- Holds the lifting motor of a robot arm and lets a fitter set its belt tension.
- Datum: motor axis at the arm's seat, z up; x along the belt.
- Arm: four bosses with M5 threads at x ±22, y ±38.5.
- Motor: stands on top at z 5, shaft down. Pilot Ø50 × 3; four M5 screws on Ø70 at 45°, which come down through its 7 mm flange and are 12 mm long.
- Belt: middle plane 12 mm below the datum. The motor must move 4 mm each way along x.
- A jig with two hooks draws the motor back with 120 N, evenly about the axis, while the screws are tightened.
- Peak motor torque 3.8 N m.
- 1,000 a year, in a closed, dry arm.

A flat plate with slots does this job, so I laser cut it from S235 and zinc plate it. At 5 mm it gives the M5 motor screws one diameter of thread, and the 12 mm screws end flush below. Aluminium of that thickness would hold them less well each time the motor is changed.

The plate is 66 × 92 mm. Four slots, 5.5 mm wide with 8 mm of travel, give the 4 mm each way. They run along the belt, so the motor moves without turning.

The middle hole is Ø50.3. It locates the pilot and lets the shaft and pulley hub through. Two Ø6 holes at x 0, y ±38.5 take the jig's hooks. They lie on the line through the motor axis, so the pull doesn't skew the plate. The motor's holes are drilled and tapped after cutting.

CAD program (FreeCAD, mm):

```python
"""J3 motor plate."""

import math
import FreeCAD as App
import Part
from FreeCAD import Vector


def polar(radius, *angles):
    return [(radius * math.cos(math.radians(a)), radius * math.sin(math.radians(a))) for a in angles]


def circle_of(diameter, count, first=0):
    return polar(diameter / 2, *(first + 360 * k / count for k in range(count)))


def both_sides(*points):
    return [(x, side * y) for x, y in points for side in (1, -1)]


CLEAR = {3: 3.4, 4: 4.5, 5: 5.5, 6: 6.6, 8: 9}
J3_MOTOR_PILOT, J3_MOTOR_CIRCLE, J3_MOTOR_SCREW = 50, 70, 5
PLATE_SLOTS = both_sides((-22, 38.5), (22, 38.5))  # their screws stand clear of the J3 belt
PLATE_LENGTH, PLATE_EDGE, PLATE_T, PLATE_SLIDE, PLATE_CORNER = 66, 7.5, 5, 8, 4
PULL_HOLE = 6
PULL_HOLES = both_sides((0, PLATE_SLOTS[0][1]))
J3_MOTOR_TAPS = circle_of(J3_MOTOR_CIRCLE, 4, 45)


def post(d, at=((0, 0),)):
    return [Part.makeCylinder(d / 2, PLATE_T, Vector(x, y, 0)) for x, y in at]


def slot(start, end, width):
    """Slot along x through the plate, between the centres of its round ends."""
    (x0, y), (x1, _) = start, end
    r = width / 2
    a, b = Vector(x0, y - r, 0), Vector(x1, y - r, 0)
    c, d = Vector(x1, y + r, 0), Vector(x0, y + r, 0)
    outline = Part.Wire([
        Part.LineSegment(a, b).toShape(),
        Part.Arc(b, Vector(x1 + r, y, 0), c).toShape(),
        Part.LineSegment(c, d).toShape(),
        Part.Arc(d, Vector(x0 - r, y, 0), a).toShape(),
    ])
    return Part.Face(outline).extrude(Vector(0, 0, PLATE_T))


width = 2 * (PLATE_SLOTS[0][1] + PLATE_EDGE)
plate = Part.makeBox(PLATE_LENGTH, width, PLATE_T, Vector(-PLATE_LENGTH / 2, -width / 2, 0))
corners = [e for e in plate.Edges if e.BoundBox.ZLength > PLATE_T / 2]
plate = plate.makeFillet(PLATE_CORNER, corners)

cuts = post(J3_MOTOR_PILOT + 0.3)
for x, y in PLATE_SLOTS:
    cuts.append(slot((x - PLATE_SLIDE / 2, y), (x + PLATE_SLIDE / 2, y), CLEAR[5]))
cuts += post(J3_MOTOR_SCREW, J3_MOTOR_TAPS)
cuts += post(PULL_HOLE, PULL_HOLES)

result = plate.cut(cuts)
Part.show(result)
```
